- In a circuit breaker's mechanism the trip latch swings between two rubber rings. This stud carries one ring out from the frame plate.
- Frame plate: steel, 3 mm thick. All distances are from its face.
- Ring: bore 7.4, outside 14, 7 long. Its middle must stand 14 mm out, in the latch's plane. It is nitrile rubber of 90 Shore A. The latch is 8 thick, so it reaches from 10 to 18 mm out.
- Behind the plate, a coil spring passes 1 mm from the back.
- At one of the two places, the eyes of moving links pass 8.5 mm from the stud's axis, between 6.8 and 9.8 mm out.
- Blow from the latch, across the stud: about 0.45 J (0.1 kg at 3 m/s), an estimate to be tested. 10,000 operations.
- The stud must never work loose, since nobody can reach it later.
- 50,000 a year.

The stud has to hold a ring 14 mm out from a thin plate, with almost no room behind that plate.

A collar of 12 mm stands on the plate and runs out 10.5, the last 1 mm of it stepped down to 10. It gives a broad seat against the latch's sideways blows, and its end is the shoulder for the ring. At a radius of 6 it leaves the passing links 2.5. The last 7 mm are 8 thick, so the ring, with its bore of 7.4, is stretched on and grips by itself.

The step is there for the latch. At 12 over its whole length, the collar would run 0.5 into the latch's path. The ring would stand only 1 mm proud of it, and to stop 0.45 J in that 1 mm it would have to push back with 450 N on average. By estimate it gives about 200 N, so the latch would strike the steel. With the step, the full 12 ends 0.5 short of the latch, and the ring can yield 2 mm. The first 1 mm takes 0.2 J. At an even stiffness 2 mm take four times that, 0.8 J, and about 1 J as the rubber stiffens. The ring keeps a shoulder 1 mm wide.

An 8 mm tenon goes through the plate and is spun into a countersink 1.2 deep. It ends flush. A raised rivet head or a nut would foul the spring, which passes only 1 mm away.

From the collar the diameters step down both ways, so the stud can be cold headed from wire with no cutting. C10C is soft enough for the heading and the riveting. It is zinc plated before it is fitted.

CAD program (FreeCAD, mm):

```python
"""Latch buffer stud."""

import FreeCAD as App
import Part
from FreeCAD import Vector


def span(middle, size):
    return (middle - size / 2, middle + size / 2)


PLATE = 3
RIVET_SINK = 1.2
FRAME_X = (-49, -17, 41)
PIN_D = 8
LATCH_BUFFER_L = 7


def stepped(start, *steps, edge=0.4):
    """A turned shape along z: steps (diameter, z of its end), with both ends chamfered."""
    corners, z = [], start
    for d, end in steps:
        corners += [(d / 2, z), (d / 2, end)]
        z = end
    (a, _), (b, _) = corners[0], corners[-1]
    corners = [(a - edge, start), (a, start + edge), *corners[1:-1], (b, z - edge), (b - edge, z)]
    points = [Vector(x, 0, h) for x, h in [(0, start), *corners, (0, z), (0, start)]]
    return Part.Face(Part.makePolygon(points)).revolve(Vector(0, 0, 0), Vector(0, 0, 1), 360)


def riveted(blank, d, *steps):
    """A stud whose tenon of diameter d is spun flush into a countersink behind its plate; the blank's tenon is longer by that metal."""
    flare = RIVET_SINK ** 2 * (6 * d + 4 * RIVET_SINK) / (3 * d * d)
    stud = stepped(-PLATE - flare * blank, (d, 0), *steps)
    if not blank:
        head = Part.makeCone(d / 2 + RIVET_SINK, d / 2, RIVET_SINK, Vector(0, 0, -PLATE))
        stud = stud.fuse(head).removeSplitter()
    return stud


def make_latch_buffer_stud(blank=False):
    collar, end = span(-FRAME_X[1] - PLATE, LATCH_BUFFER_L)
    return riveted(blank, PIN_D, (12, collar - 1), (10, collar), (PIN_D, end))  # the latch reaches over the step of 10, where the ring needs room to yield


result = make_latch_buffer_stud()
Part.show(result)
```
